A servo motor's rear housing carries its rear bearing (334 N), holding brake (25.5 N m, 10 W), encoder and connectors, sealed to IP67; 20,000 a year. With z from the mounting face, it enters the frame's 122 mm bore by 5 mm at −81, with M6 × 25 screws at (33, 59.5) and quarter turns, and clears the motor's connection board, 114 mm across, which reaches −88.6; at −134 sit the brake, up to 112 mm across, on four M4 screws at radius 50.5 and 45° with a dowel straight below, and a pressed 47.085 mm bearing sleeve reaching −154.7. The encoder joins at −155 with four M3 at radius 30.5 and 45°, and a dowel at (30.5, 0); on top, a 35 mm square receptacle (M3, 27 apart) sits at z −99, height 81, over an M4 earth screw and a 16 mm wide plug, and a 45 × 25 plate (M3, 39 × 17.5) at −131, height 73, carrying the brake's receptacle over its 5.7 mm wide plug.

Chamber, connector box, bosses and fins in one sealed piece call for a die casting in A380. A slide forms the box's two pockets from above. Draft is 1° outside, and faces that locate something keep 0.5 mm for machining.

The bearing seat and the brake's face are turned from the same side as the 122 mm spigot, so they share its axis. An O-ring groove runs round the spigot. The frame screws bear on lugs ending at −91.5, with scoops behind for the heads.

Fins 2.4 mm thick in front and 1.4 behind, at 6 mm pitch, cover three sides, with three more beside the box, to shed heat round the brake.

A 21 × 15 mm window lets the plug through to the motor. The earth screw has its own milled pad. The receptacle's bosses are cored and take threaded inserts, M5 × 0.5 outside and M3 inside.

The brake's M4 holes are tapped 7.1 mm deep with a bottoming tap, since only about 1.3 mm of sealed wall remains behind them.

The model, in CadQuery:

```python
"""Rear housing."""

from math import atan2, cos, degrees, hypot, radians, sin, tan
import cadquery as cq

PITCH = {2.5: 0.45, 3: 0.5, 4: 0.7, 5: 0.8, 6: 1.0}
DRILL_ANGLE = 140
STOCK = 0.5                      # machining stock on the die castings
DRAFT, CORE_DRAFT = 1, 2.5
LEAD_IN = 0.5
SEAL_GROOVE_W = 2
SEAL_GROOVE_DEPTH = 1.15
DOWEL_IN = 3.5
DOWEL_DEPTH = 4
DOWEL_REAM = 2.98
DOWEL_CORE = 2.8
DOWEL_HOLE = 3.1
FRAME_REAR = -81
FIN_START = -117
FIN_END = -144
NECK_END = -155
SQUARE = 130
HALF = SQUARE / 2
BARREL_R, RAIL_IN, RAIL_OUT = 64.5, 27, 38
RAIL_W, RAIL_AT = RAIL_OUT - RAIL_IN, (RAIL_IN + RAIL_OUT) / 2
LEDGE_DROP = 3.2
TIE_AT = (33, 59.5)
TIE_HOLE = 6.6
FRAME_BORE = 122
SPIGOT_L = 5
HOUSING_PARTING, COLLAR_END, LUG_END, STRIP_FROM, SCOOP_D = -81.5, -85.3, -91.5, -25.5, 11.2
CONE_FRONT_R, CONE_REAR_R = 62, 59
FIN_T, FIN_EDGE, FIN_PITCH, FIN_FIRST, FINS, TOP_FINS = 2.4, 0.5, 6, -36.5, 11, 3
BOX_W, BOX_TOP, BOX_EDGE = 47.4, 73, 0.8
NECK_R, EAR_OUT, EAR_FROM, EAR_TO = 42.5, 44.5, 10.5, 27
DUCT_W, DUCT_TOP, EAR_CORE_AT = 35, 48, (40.5, 21.5)
ROOM_R, ROOM_FLOOR, NECK_ROOM_R, NECK_FLOOR = 58, -139.5, 38, -150.5
POCKET_W, POCKET_FLOOR, WINDOW_W, WINDOW_Z = 31, 61.5, 21, (-86, -101)
EARTH_AT, EARTH_SEAT, EARTH_SEAT_W = (4.5, -109.2), 62.5, 8.6            # a pad, milled flat and masked: bare metal under the whole lug
POWER_AT, POWER_SEAT, POWER_FLANGE, POWER_HOLES = (0, -99), 81, 35, 27
INSERT_D = 5
INSERT_PITCH = 0.5
INSERT_DEPTH = 7
INSERT_CORE = 4.3
LID_AT = (0, -131)
LID_HOLES = (39, 17.5)
LID_DEPTH = 7.5
LID_OPENING = (39, 21)
BASE_SCREW_R = 30.5
BASE_SCREW_DEPTH = 8
SLEEVE_D = 47
BRAKE_D = 109
BRAKE_SEAT = -134
BRAKE_CIRCLE_R = 50.5
MOUNT_ANGLE = 45
MOUNT_DEPTH = 7.1
MOUNT_RUN_OUT = 1                # under the thread, for a bottoming tap: it spares the housing's sealed wall
REAR_SPIGOT_R = FRAME_BORE / 2
REAR_SEAT_R = SLEEVE_D / 2
HOUSING_SPIGOT = [(56, FRAME_REAR + SPIGOT_L), (REAR_SPIGOT_R - LEAD_IN, FRAME_REAR + SPIGOT_L),
                  (REAR_SPIGOT_R, FRAME_REAR + SPIGOT_L - 1), (REAR_SPIGOT_R, FRAME_REAR), (77, FRAME_REAR)]
HOUSING_SEAT = [(BRAKE_D / 2 + 1.3, BRAKE_SEAT), (REAR_SEAT_R + LEAD_IN, BRAKE_SEAT), (REAR_SEAT_R, BRAKE_SEAT - LEAD_IN), (REAR_SEAT_R, NECK_END - 1.5)]
REAR_GROOVE_Z = FRAME_REAR + 2


def slope(angle, length):
    return tan(radians(angle)) * abs(length)


def turned(point, angle):
    """A point turned about the axis."""
    x, y = point
    return x * cos(radians(angle)) - y * sin(radians(angle)), x * sin(radians(angle)) + y * cos(radians(angle))


def around(point, count=4, start=0):
    """A point repeated evenly about the axis."""
    return [turned(point, start + k * 360 / count) for k in range(count)]


def corners(centre, size):
    """The corners of a rectangle."""
    return [(centre[0] + u * size[0] / 2, centre[1] + v * size[1] / 2) for u, v in ((1, 1), (-1, 1), (-1, -1), (1, -1))]


TIES = around(TIE_AT)
MOUNTS, BASE_SCREWS = around((BRAKE_CIRCLE_R, 0), start=MOUNT_ANGLE), around((BASE_SCREW_R, 0), start=MOUNT_ANGLE)
BRAKE_DOWEL, BASE_DOWEL = (0, -BRAKE_CIRCLE_R), (BASE_SCREW_R, 0)
POWER_SCREWS, LID_SCREWS = corners(POWER_AT, (POWER_HOLES, POWER_HOLES)), corners(LID_AT, LID_HOLES)


def outline(points, plane="XY", offset=0):
    """A closed wire of one polygon; a third number at a corner is its radius."""
    path = []
    for before, corner, after in zip(points[-1:] + points[:-1], points, points[1:] + points[:1]):
        a, p, b = (cq.Vector(*q[:2]) for q in (before, corner, after))
        if len(corner) == 2:
            path.append([p])
            continue
        radius = corner[2]
        u, v = (a - p).normalized(), (b - p).normalized()
        half = u.getAngle(v) / 2
        reach = radius / tan(half)
        path.append([p + u * reach, p + (u + v).normalized() * (radius / sin(half) - radius), p + v * reach])
    wire = cq.Workplane(plane).workplane(offset=offset).moveTo(path[0][-1].x, path[0][-1].y)
    for start, *arc in path[1:] + path[:1]:
        wire = wire.lineTo(start.x, start.y)
        if arc:
            wire = wire.threePointArc(*[(q.x, q.y) for q in arc])
    return wire.close()


def section(points):
    """Half a section through the axis, revolved."""
    return outline(points, "XZ").revolve(360, (0, 0, 0), (0, 1, 0))


def cut_of(contour, clear_z):
    """What a turned contour takes off, up to a clear plane."""
    return section([*contour, (contour[-1][0], clear_z), (contour[0][0], clear_z)])


def band(r0, r1, z0, z1):
    return section([(r0, z0), (r1, z0), (r1, z1), (r0, z1)])


def level(y):
    """A plane at that height above the axis, facing the connectors; its coordinates are (z, x)."""
    return cq.Workplane("ZX", origin=(0, y, 0))


def on_level(y, points):
    """Places on such a plane, for points given as (x, z)."""
    return level(y).pushPoints([(z, x) for x, z in points])


def at(points):
    """Places along the axis, for points given as (x, y)."""
    return cq.Workplane("XY").pushPoints(points)


def placed(places, *parts):
    """Copies of the parts at all the places."""
    group = cq.Compound.makeCompound([part.val() for part in parts])
    return places.eachpoint(lambda place: group.moved(place), True).solids()


def cone(d, start, end, angle=0):
    """A boss or core pin along z: d across at start, narrowing by the draft."""
    return section([(0, start), (d / 2, start), (d / 2 - slope(angle, end - start), end), (0, end)])


def drill_depth(thread, depth, pitch=None, run_out=None):
    """Full-diameter depth of the core hole under a thread."""
    return depth + (run_out or 2 * (pitch or PITCH[thread]))


def tapped(thread, depth, face=0, way=-1, pitch=None, run_out=None):
    """A blind tapped hole with its core hole and drill point."""
    core, deep = (thread - (pitch or PITCH[thread])) / 2, drill_depth(thread, depth, pitch, run_out)
    points = [(0, -1), (thread / 2, -1), (thread / 2, depth), (core, depth), (core, deep), (0, deep + slope(90 - DRILL_ANGLE / 2, core))]
    return section([(r, face + way * z) for r, z in points])


def dowel_hole(face, way, reamed=True):
    """A blind hole for a dowel: reamed as deep as it is pressed in, or drilled clear of its end."""
    core = (DOWEL_CORE if reamed else DOWEL_HOLE) / 2
    side = [(DOWEL_REAM / 2, -1), (DOWEL_REAM / 2, DOWEL_IN), (core, DOWEL_IN)] if reamed else [(core, -1)]
    points = [(0, -1), *side, (core, DOWEL_DEPTH), (0, DOWEL_DEPTH + slope(90 - DRILL_ANGLE / 2, core))]
    return section([(r, face + way * z) for r, z in points])


def rail(side, radius=0.8):
    """The outline of a rail on the top side: 1 the screw rail, -1 the plain one."""
    left, right = side * RAIL_AT - RAIL_W / 2, side * RAIL_AT + RAIL_W / 2
    return [(left, 48), (right, 48), (right, HALF, radius), (left, HALF, radius)]


def ledge(to):
    """The outline of the step along the plain rail."""
    return [(-RAIL_IN - 1, 55), (to, 55), (to, HALF - LEDGE_DROP, 0.5), (-RAIL_IN - 1, HALF - LEDGE_DROP)]


def ear(grow=0):
    """The outline of one of the four ears on the neck."""
    return [(30, EAR_FROM - grow), (EAR_OUT + grow, EAR_FROM - grow, 1.5), (EAR_OUT + grow, EAR_TO + grow, 1.5), (30, EAR_TO + grow)]


def drawn(points, start, end, angle=DRAFT, tip=0):
    """An outline drawn along z with draft; tip rounds its far end."""
    prism = outline(points, "XY", start).extrude(end - start, taper=angle)
    if tip:
        prism = prism.faces(">Z" if end > start else "<Z").edges().fillet(tip)
    return prism


def raised(points, start, end, angle=DRAFT):
    """An outline on a level, drawn along y with draft."""
    return outline(points, "ZX", start).extrude(end - start, taper=angle)


def pad(centre, size, radius):
    """A rounded rectangle about (x, z), as points for a level."""
    return [(z, x, radius) for x, z in corners(centre, size)[::-1]]


def housing_room():
    """The inside of the rear housing: brake chamber, bearing boss, ribs and screw bosses."""
    mouth, seat = FRAME_REAR + SPIGOT_L + STOCK, BRAKE_SEAT + STOCK
    room = section([(0, mouth), (ROOM_R + 0.2, mouth), (ROOM_R - 0.6, FIN_START + 2), (ROOM_R - 1.7, ROOM_FLOOR, 2), (NECK_ROOM_R + 0.5, ROOM_FLOOR, 1.5),
                    (NECK_ROOM_R, NECK_FLOOR, 1.5), (29, NECK_FLOOR, 1.5), (28.3, seat), (REAR_SEAT_R - 0.3, seat),
                    (REAR_SEAT_R - 0.9, NECK_END - STOCK), (0, NECK_END - STOCK)])
    room = room.union(drawn([(x, y, 2) for x, y in corners((0, DUCT_TOP - 10), (DUCT_W - 8, 12))], ROOM_FLOOR + 1, NECK_FLOOR, CORE_DRAFT))
    rib = drawn(corners((35, 0), (18, 4.6)), NECK_FLOOR - 1, BRAKE_SEAT - 2, 2)
    room = room.cut(placed(cq.Workplane("XY").polarArray(0, MOUNT_ANGLE, 360, 4), rib))
    boss = drawn([(BRAKE_CIRCLE_R - 4.8, -4.8, 4.5), (ROOM_R + 2, -4.8), (ROOM_R + 2, 4.8), (BRAKE_CIRCLE_R - 4.8, 4.8, 4.5)],
                 ROOM_FLOOR - 1, seat, CORE_DRAFT)
    for x, y in [*MOUNTS, BRAKE_DOWEL]:  # bosses that run into the wall
        room = room.cut(boss.rotate((0, 0, 0), (0, 0, 1), degrees(atan2(y, x))))
    return (
        room
        .union(placed(at(MOUNTS), cone(3.1, seat, seat - 8, CORE_DRAFT)))
        .cut(placed(at([*BASE_SCREWS, BASE_DOWEL]), cone(8, NECK_FLOOR - 1, NECK_FLOOR + 7, CORE_DRAFT)))
    )


def housing_pockets():
    """The two wiring pockets of the connector box, round the bosses of its screws."""
    window = pad((0, sum(WINDOW_Z) / 2), (WINDOW_W, WINDOW_Z[0] - WINDOW_Z[1]), 5)
    return (
        raised(pad(POWER_AT, (POCKET_W, POCKET_W), 2), POWER_SEAT + STOCK, POCKET_FLOOR, 1.5)
        .union(raised(pad(LID_AT, LID_OPENING, 1), BOX_TOP + STOCK, 50, 1.5))
        .cut(placed(on_level(0, POWER_SCREWS), cone(8.8, POCKET_FLOOR, POWER_SEAT + STOCK, 1.5)))
        .union(placed(on_level(0, POWER_SCREWS), cone(INSERT_CORE, POWER_SEAT + STOCK, POCKET_FLOOR, 1.5)))  # threaded inserts let the bosses be cored
        .cut(raised(pad((0, EARTH_AT[1] - 2), (2 * EARTH_AT[0] + EARTH_SEAT_W, EARTH_SEAT_W + 4), 3), POCKET_FLOOR, EARTH_SEAT + STOCK, CORE_DRAFT))
        .cut(placed(on_level(0, LID_SCREWS), cone(7.2, 50, BOX_TOP + STOCK, 1.5)))
        .union(raised(window, POCKET_FLOOR, 52, CORE_DRAFT))
    )


def barrel_r(z):
    return BARREL_R - slope(DRAFT, z - HOUSING_PARTING)


def fin(x, thickness=FIN_T):
    """A fin on the top side, x off centre. It ends just under the line of the barrel, and its edges are rounded."""
    start, root, drop = FIN_START + 1, CONE_REAR_R - 2, 0.15
    return (
        section([(root, start), (barrel_r(start) - drop, start), (barrel_r(FIN_END) - drop, FIN_END, 1.5), (root, FIN_END)])
        .intersect(drawn(corners((x, 55), (thickness, 30)), start, FIN_END - 1))
        .edges().filter(lambda e: e.Length() > 20 and hypot(e.Center().x, e.Center().y) > root + 1)
        .fillet(FIN_EDGE)
    )


def housing_skin():
    """The outside of the rear housing as cast."""
    face, rear = FRAME_REAR + STOCK, NECK_END - STOCK
    fins = [fin(FIN_FIRST + k * FIN_PITCH) for k in range(FINS)]
    beside_box = fin(FIN_FIRST + (TOP_FINS - 1) * FIN_PITCH + FIN_T * 3 / 4, FIN_T * 5 / 2)  # the last fin on top runs into the box
    relief = section([(CONE_FRONT_R + 4, FIN_START), (CONE_FRONT_R, FIN_START, 1), (CONE_REAR_R, FIN_END, 1), (CONE_REAR_R - 3, FIN_END),
                      (CONE_REAR_R - 3, FIN_END - 1), (CONE_FRONT_R + 4, FIN_END - 1)])
    narrow = BOX_W / 2 - slope(DRAFT, FIN_END - HOUSING_PARTING)
    box = (
        outline([(HOUSING_PARTING, BOX_W / 2), (FIN_END, narrow, 1.5), (FIN_END, -narrow, 1.5), (HOUSING_PARTING, -BOX_W / 2)], "ZX", 48)
        .extrude(BOX_TOP - 48)
        .faces(">Y").edges().filter(lambda e: e.Center().z < HOUSING_PARTING - 1)
        .fillet(BOX_EDGE)
        .union(raised(pad(POWER_AT, (POWER_FLANGE, POWER_FLANGE), 3), BOX_TOP, POWER_SEAT + STOCK, 1.5))
    )
    all_sides = cq.Workplane("XY").polarArray(0, 0, 360, 4)
    other_sides = cq.Workplane("XY").polarArray(0, 90, 180, 3)
    return (
        section([(0, face), (BARREL_R, face), (BARREL_R, HOUSING_PARTING), (barrel_r(FIN_END), FIN_END), (NECK_R + 0.2, FIN_END), (NECK_R, rear), (0, rear)])
        .union(cone(FRAME_BORE + 2.6 * STOCK, face, face + SPIGOT_L, 1.5))
        # scoops clear the screw heads
        .cut(placed(at(TIES), cone(SCOOP_D + 1, FIN_START - 3, LUG_END + 0.5, DRAFT)))
        .union(placed(all_sides, drawn(rail(1), HOUSING_PARTING, LUG_END, tip=0.5), drawn(rail(-1), HOUSING_PARTING, COLLAR_END, tip=0.5),
                      drawn(ear(0.2), FIN_END, rear), drawn(ledge(STRIP_FROM + 0.3), HOUSING_PARTING, COLLAR_END + 0.6),
                      *[drawn(points, HOUSING_PARTING, face, 0) for points in (rail(1), rail(-1), ledge(STRIP_FROM + 0.3))]))
        .union(placed(other_sides, drawn([(STRIP_FROM, 55), (RAIL_AT, 55), (RAIL_AT, HALF - 0.1), (STRIP_FROM, HALF - 0.1, 0.8)],
                                         HOUSING_PARTING, COLLAR_END)))
        .union(drawn([(x, y, 1.5) for x, y in corners((0, DUCT_TOP - 10), (DUCT_W, 20))], FIN_END, rear))
        .cut(relief)
        .union(placed(other_sides, *fins))
        .union(placed(at([(0, 0)]), *fins[:TOP_FINS - 1], beside_box, box))
    )


def housing_casting():
    return (
        housing_skin()
        .cut(housing_room())
        .cut(housing_pockets())
        .cut(placed(at(TIES), cone(TIE_HOLE - 0.6, FRAME_REAR + STOCK, LUG_END, CORE_DRAFT)))
        .cut(placed(at(around(EAR_CORE_AT)), cone(4.4, NECK_END - STOCK, FIN_END - 2.5, CORE_DRAFT)))
    )


EARTH_SCREW = (4, 8, 1)

machining = (
    cut_of(HOUSING_SPIGOT, FRAME_REAR + 8)
    .union(cut_of([*HOUSING_SEAT, (0, HOUSING_SEAT[-1][1])], BRAKE_SEAT + 2))
    .union(band(FRAME_BORE / 2 - SEAL_GROOVE_DEPTH, FRAME_BORE / 2, REAR_GROOVE_Z - SEAL_GROOVE_W / 2, REAR_GROOVE_Z + SEAL_GROOVE_W / 2))
    .union(section([(0, NECK_END + LEAD_IN), (REAR_SEAT_R, NECK_END + LEAD_IN), (REAR_SEAT_R + LEAD_IN, NECK_END), (60, NECK_END),
                    (60, NECK_END - 2), (0, NECK_END - 2)]))
    .union(raised(pad(POWER_AT, (40, 40), 1), POWER_SEAT, POWER_SEAT + 2, 0))
    .union(placed(at(TIES), cone(TIE_HOLE, FRAME_REAR + 1, LUG_END - 1)))
    .union(placed(at(MOUNTS), tapped(4, MOUNT_DEPTH, BRAKE_SEAT, -1, run_out=MOUNT_RUN_OUT)))
    .union(placed(at(BASE_SCREWS), tapped(3, BASE_SCREW_DEPTH, NECK_END, 1)))
    .union(placed(on_level(BOX_TOP, LID_SCREWS), tapped(3, LID_DEPTH)))
    .union(placed(on_level(POWER_SEAT, POWER_SCREWS), tapped(INSERT_D, INSERT_DEPTH, pitch=INSERT_PITCH)))
    .union(level(EARTH_SEAT).center(EARTH_AT[1], 0).slot2D(2 * EARTH_AT[0] + EARTH_SEAT_W, EARTH_SEAT_W, 90).extrude(2 * STOCK))
    .union(placed(on_level(EARTH_SEAT, [EARTH_AT]), cone(EARTH_SCREW[0], 1, -8)))
    .union(placed(at([BRAKE_DOWEL]), dowel_hole(BRAKE_SEAT, -1, reamed=False)))
    .union(placed(at([BASE_DOWEL]), dowel_hole(NECK_END, 1)))
)

result = housing_casting().cut(machining)
```
